This is the dust container of a cleaning robot's slide-out box. Datum: body centre on the floor; x right, y forward.

- Bay: 195.6 mm wide, front stops at y −43.5, roof at 71. The back continues the body's 164 mm radius.
- Water tank joined below, at height 24.
- Front wall: air enters through 88 × 19 mm, centred, 28.5 to 47.5 up, and leaves through 28 × 11.5 mm at x −78.5, 52.5 to 64 up.
- Filter between them: 91 × 39.5 × 14 mm, with a 3 mm foam edge.
- Pump, 21 mm square and 33 high, on a gasket, 4 mm ports down at (76, −60) and (87, −60); keep dust and rinsing water out. A cover is welded in over it, with its top at height 64.3.
- Pump's contacts: two 3 mm rivets through the front wall at x 76 and 87, 60 up.
- Tank's air: through the pump's room, by a hole in the floor at (64.5, −60) and one in the front wall at x 64.5, 45 up, each covered by a vent membrane.
- Latch at the rear middle, 21.2 wide, y −160.5 to −149.5, sliding 3.5 vertically.
- Lid: hooks in front at x ±56, toes through the rear wall at ±21.5.

It holds 500 ml or more under 2 kPa of suction and is emptied by hand. 100,000 a year.

So many neighbours meet here that one moulding should hold them all; ABS is tough enough for daily handling and welds to the tank.

The outside is 194.6 mm wide, with 0.5 mm to the bay on each side. Walls are 2.4 mm at the floor and thin to 1.5 mm at the rim, since both faces have draft. The floor is 1.8 mm.

The filter stands at x −66.5 to −52.5, between rails, in a slot that squeezes its foam at the ends from 3 to 1.8 mm near the floor and, since the walls lean, to about 2.2 mm at the rim. The large space on the inlet's side is left for dust, about 590 ml. The front rail stops below the outlet to keep it open.

Walls up to 64.3 and the cover welded between them shut off the pump in its own corner. The latch slides in a tower at the rear, and beside it two wells take the lid's toes, so their windows don't leak into the dust room.

One slide forms the front openings and the lid's catches, another the rear windows.

CAD program (CadQuery, mm):

```python
"""Dust bin."""

import math
import cadquery as cq

WALL = 2.0
THIN = 1.8  # the bin's floor, and the roof of the latch's tower
DRAFT = 0.6
COVE_R = 0.9
HOOK_W = 8
BODY_R = 164  # rear skirt
THROAT_HALF = 44
DUCT_X = -78.5
BOX_X = 97.3
BOX_Y = -44
TANK_TOP, BIN_RIM, LID_Z, BOX_TOP = 24, 67.3, 68.7, 70.5
INLET_Z, OUTLET_Z, OUTLET_HALF = (28.5, 47.5), (52.5, 64), 14  # heights of the inlet and the outlet, and half the outlet's width
FILTER_X, FILTER_Y, FILTER_PLAY = (-66.5, -54.5, -52.5), (-48.2, -139.2), 0.2  # the dust room beside it holds about 590 ml
FILTER_GAP = (1.8, 2)
PUMP_PORTS, CONTACT_Z = [(76, -60), (87, -60)], 60
LATCH_Y = (-160.5, -149.5)
LATCH_Z = 42
LATCH_HALF = 10.6
LATCH_TOP = BIN_RIM - THIN
BARB_DEPTH = 6.3
LID_HOOK_X, LID_HOOK_L, LID_TOE_X, LID_LIP, WELL_X = (-56, 56), 13, (-21.5, 21.5), 4.2, 29
PUMP_ROOM = (59.2, -72.8)
PUMP_ROOM_TOP = 64.3
TANK_VENT = (64.5, -60)
ROOM_VENT_Z = 45


def lean(height, draft=DRAFT):
    return height * math.tan(math.radians(draft))


def outline(*points):
    """A closed outline through (x, y)."""
    return cq.Sketch().polygon([*points, points[0]])


def rect(x0, x1, y0, y1):
    return outline((x0, y0), (x1, y0), (x1, y1), (x0, y1))


def prism(sketch, z0, z1, draft=DRAFT):
    """An outline that lies at z0, drawn to z1 and narrowing that way by the draft."""
    return cq.Workplane("XY", origin=(0, 0, z0)).placeSketch(sketch).extrude(z1 - z0, taper=draft)


def block(x0, x1, y0, y1, z0, z1):
    return cq.Workplane("XY").box(x1 - x0, y1 - y0, z1 - z0, centered=False).translate((x0, y0, z0))


BIN_FLOOR = TANK_TOP + THIN
BIN_WALL = 2.4  # at the floor; it thins toward the rim


def box_outline(inset=0.0, half=BOX_X, corner=0.8):
    plan = rect(inset - half, half - inset, -170, BOX_Y - inset).circle(BODY_R - inset, mode="i")
    return plan.vertices().fillet(max(3 - inset, corner))


def bin_inset(z):
    """How far the bin's inside lies within its outline at the height z."""
    return BIN_WALL - lean(z - TANK_TOP)


INSET = bin_inset(BIN_FLOOR)
ROOM_X, ROOM_Y = BOX_X - INSET, BOX_Y - INSET  # the inside of the walls, at the floor


def room(x0, x1, y0, y1):
    """A hollow within the rear skirt that widens toward the rim, with its upright corners rounded."""
    plan = rect(x0, x1, y0, y1).circle(BODY_R - INSET, mode="i").vertices().fillet(COVE_R + 0.2)
    return prism(plan, BIN_FLOOR, BIN_RIM, -DRAFT)


def coved(hollow):
    return hollow.faces("<Z").edges().fillet(COVE_R)


TOE_TOP = BIN_RIM - 1.5

SEAL_X = sum(FILTER_X[:2]) / 2  # the sealing line between the dirty and the clean side

left, right, front, rear = FILTER_X[0] - FILTER_PLAY, FILTER_X[2] + FILTER_PLAY, FILTER_Y[0] + FILTER_GAP[0], FILTER_Y[1] - FILTER_GAP[0]
lug_z = LID_Z - LID_HOOK_L
lug = [(BOX_Y - 1, lug_z), (BOX_Y + 0.45, lug_z), (BOX_Y + 0.45, lug_z + 0.8), (BOX_Y - 1, lug_z + 3)]

pump_x, pump_y = PUMP_ROOM[0] - WALL - 0.2, PUMP_ROOM[1] - WALL - 0.2  # outside of the pump room's wall
well_x, well_y = WELL_X + WALL + 0.2, LATCH_Y[1] + 0.6 + WALL + 0.2  # outside of the wells' wall
rear_wall = rear - 2.2

# the clean side, which reaches behind the filter to the sealing rib
clean_side = (
    outline(
        (-ROOM_X, -170),
        (SEAL_X - 1.2, -170),
        (SEAL_X - 1.2, rear_wall),
        (left - 2, rear_wall),
        (left - 2, ROOM_Y),
        (-ROOM_X, ROOM_Y),
    )
    .circle(BODY_R - INSET, mode="i")
    .vertices(-cq.selectors.NearestToPointSelector((left - 2, rear_wall, 0)))
    .fillet(COVE_R + 0.2)
)

# the dust room with the filter's slot between its rails
dust_room = (
    prism(clean_side, BIN_FLOOR, BIN_RIM, -DRAFT)
    .union(room(-80, -40, rear + 6, front - 5))
    .union(room(left, right, rear, ROOM_Y))
    .union(room(right + 2, pump_x, well_y, ROOM_Y))
    .union(room(SEAL_X + 1.2, -well_x, -170, rear_wall))
    .union(room(well_x, ROOM_X, -170, pump_y))
)

dust_bin = prism(box_outline(), TANK_TOP, BIN_RIM).cut(coved(dust_room))

# the pump's room, and beside the latch's tower the wells of the lid's toes
dust_bin = dust_bin.cut(coved(room(PUMP_ROOM[0], ROOM_X, PUMP_ROOM[1], ROOM_Y)))
for x0, x1 in ((0.2 - WELL_X, -LATCH_HALF - 2.6), (LATCH_HALF + 2.6, WELL_X - 0.2)):
    dust_bin = dust_bin.cut(coved(room(x0, x1, -170, LATCH_Y[1] + 0.4)))

bin_room = room(-ROOM_X, ROOM_X, -170, ROOM_Y)
dust_bin = dust_bin.cut(
    bin_room.intersect(block(PUMP_ROOM[0] - WALL - 3, 99, PUMP_ROOM[1] - WALL - 3, BOX_Y, PUMP_ROOM_TOP, BIN_RIM))
)
dust_bin = dust_bin.cut(
    bin_room.intersect(block(left - 4, left + 2, front - 6, BOX_Y, OUTLET_Z[0] - 1, BIN_RIM))
)  # the rail before the outlet ends under it

# the barb's collar and the latch's tower
skirt = cq.Sketch().circle(BODY_R - lean(BIN_RIM - TANK_TOP) - 0.05)
collar = prism(rect(-10.5, 10.5, -170, LATCH_Y[0] + BARB_DEPTH + 2.2), BIN_RIM, BOX_TOP)
dust_bin = dust_bin.union(collar.intersect(prism(skirt, BIN_RIM, BOX_TOP)))
dust_bin = dust_bin.cut(
    prism(rect(-LATCH_HALF - 0.6, LATCH_HALF + 0.6, LATCH_Y[0] - 0.5, LATCH_Y[1] + 0.6), TANK_TOP, LATCH_TOP)
)
dust_bin = dust_bin.cut(
    prism(rect(-8.35, 8.35, LATCH_Y[0] - 0.11, LATCH_Y[0] + BARB_DEPTH + 0.2), BOX_TOP, LATCH_TOP)
)

# tongue of the weld
tongue = (
    prism(box_outline(THIN + 0.05), TANK_TOP - 1.5, TANK_TOP, 0)
    .cut(prism(box_outline(THIN + 1.25), TANK_TOP - 1.5, TANK_TOP, 0))
    .cut(block(-LATCH_HALF - 4.2, LATCH_HALF + 4.2, -172, LATCH_Y[1] + 4.2, TANK_TOP - 1.5, TANK_TOP))
)
dust_bin = dust_bin.union(tongue)

for x in LID_HOOK_X:
    dust_bin = dust_bin.union(
        cq.Workplane("YZ", origin=(x - HOOK_W / 2, 0, 0)).polyline(lug).close().extrude(HOOK_W)
    )

# inlet, outlet, the pump room's vent and the contacts' holes in the front wall
front_wall = cq.Workplane("XZ", origin=(0, BOX_Y + 1, 0))
for x, half, (z0, z1) in ((0, THROAT_HALF, INLET_Z), (DUCT_X, OUTLET_HALF, OUTLET_Z)):
    dust_bin = dust_bin.cut(
        front_wall.moveTo(x, (z0 + z1) / 2).rect(2 * half, z1 - z0).extrude(4).edges("|Y").fillet(1)
    )
dust_bin = dust_bin.cut(front_wall.moveTo(TANK_VENT[0], ROOM_VENT_Z).circle(1.25).extrude(4))
dust_bin = dust_bin.cut(front_wall.pushPoints([(x, CONTACT_Z) for x, y in PUMP_PORTS]).circle(1.53).extrude(4))

# the latch's window
dust_bin = dust_bin.cut(block(-9, 9, -200, LATCH_Y[0] + 0.5, LATCH_Z + 2, LATCH_Z + 18))

# in the rear wall, for the lid's toes, with room for them to tilt
for x in LID_TOE_X:
    dust_bin = dust_bin.cut(
        block(x - HOOK_W / 2 - 0.3, x + HOOK_W / 2 + 0.3, -200, -155, LID_Z - LID_LIP - 1, TOE_TOP)
    )

floor = cq.Workplane("XY", origin=(0, 0, TANK_TOP))
dust_bin = dust_bin.cut(floor.pushPoints(PUMP_PORTS).circle(2.5).extrude(THIN))  # 0.5 of room round the pump's ports; its gasket seals them
dust_bin = dust_bin.cut(floor.pushPoints([TANK_VENT]).circle(1.25).extrude(THIN))  # air follows the water through two membranes

result = dust_bin
```
